The second hand on a 3.6 kg belt sander needs a grip that screws into an M8 thread, 14 mm deep, in a flat aluminium boss 18 mm across. It hangs square to that face. A steel guard wall runs 54 mm from the thread's axis and reaches 54 mm down from the boss's face, with a belt moving behind it, so a gloved hand must neither slide up toward the boss nor be pinched against the wall. The user may pull sideways with 150 N, 80 mm below the face. Sites are dusty, and the grip gets dropped. Make 4,000 a year.

I mould the grip in PA6-GF30 over a standard M8 x 20 hexagon bolt. Its head is locked in the plastic, and 12 mm of thread stands out.

The grip is about 35 mm across at its middle, which leaves some 37 mm for fingers beside the guard wall. A dished flange, 59 mm across, stops the hand near the boss, and a 39 mm collar stops it at the lower end. The whole handle is 139 mm long.

The grip is hollow from below. Its wall goes from about 3.4 mm to 2.1 mm, so it cools evenly and stays light.

150 N at 80 mm is 12 N m at the seat. The plastic round the bolt sees about 18 MPa, well within the material. The seat is flat to a radius of about 8.9 mm, so the handle does not tip on its edge if the thread is pulled up to 12 N m/8.9 mm = 1.35 kN, which takes just over 2 N m by hand. A slack handle would put the whole moment on its stud.

The part in build123d (millimetres):

```python
"""Side handle."""

from build123d import *

AXIS_Z = 186
ARM_Z = -47
HANDLE_BOLT, HANDLE_STUD = 20, 12
CUT = Mode.SUBTRACT


def revolved(profile):
    """A piece that is one revolve about z of corners (radius, z) or (radius, z, fillet)."""
    with BuildPart() as piece:
        with BuildSketch(Plane.XZ) as sketch:
            Polygon(*[p[:2] for p in profile], align=None)
            for r, z, radius in (p for p in profile if len(p) > 2):
                fillet(sketch.vertices().sort_by_distance((r, z, 0))[0], radius)
        revolve(axis=Axis.Z)
    return piece.part


def make_handle_bolt():  # ISO 4017 M8
    with BuildPart() as bolt:
        with BuildSketch():
            RegularPolygon(6.5, 6, major_radius=False)
        extrude(amount=5.3)
        add(revolved([(0, 0), (4, 0), (4, 0.7 - HANDLE_BOLT), (3.3, -HANDLE_BOLT), (0, -HANDLE_BOLT)]))
    return bolt.part


def handle_bolt_place():
    return Location((0, 0, HANDLE_STUD - HANDLE_BOLT), (180, 0, 0))


end = -AXIS_Z - ARM_Z
with BuildPart() as handle:
    add(revolved([(0, 0), (9.5, 0, 0.6), (10.5, -15, 3), (26.8, -15.5, 0.8), (27.2, -12.5, 0.8), (29.5, -12.5, 1), (29.5, -18.3, 1.5), (15, -18.7, 2),
                  (18.2, -80, 1200), (17, end + 5.5, 1.2), (19.7, end + 5, 1.2), (19.7, end, 1.5), (15, end), (13.9, -75), (11.8, -18.5, 2), (7, -16.5, 2), (0, -16.5)]))
    add(handle_bolt_place() * make_handle_bolt(), mode=CUT)

result = handle.part
```
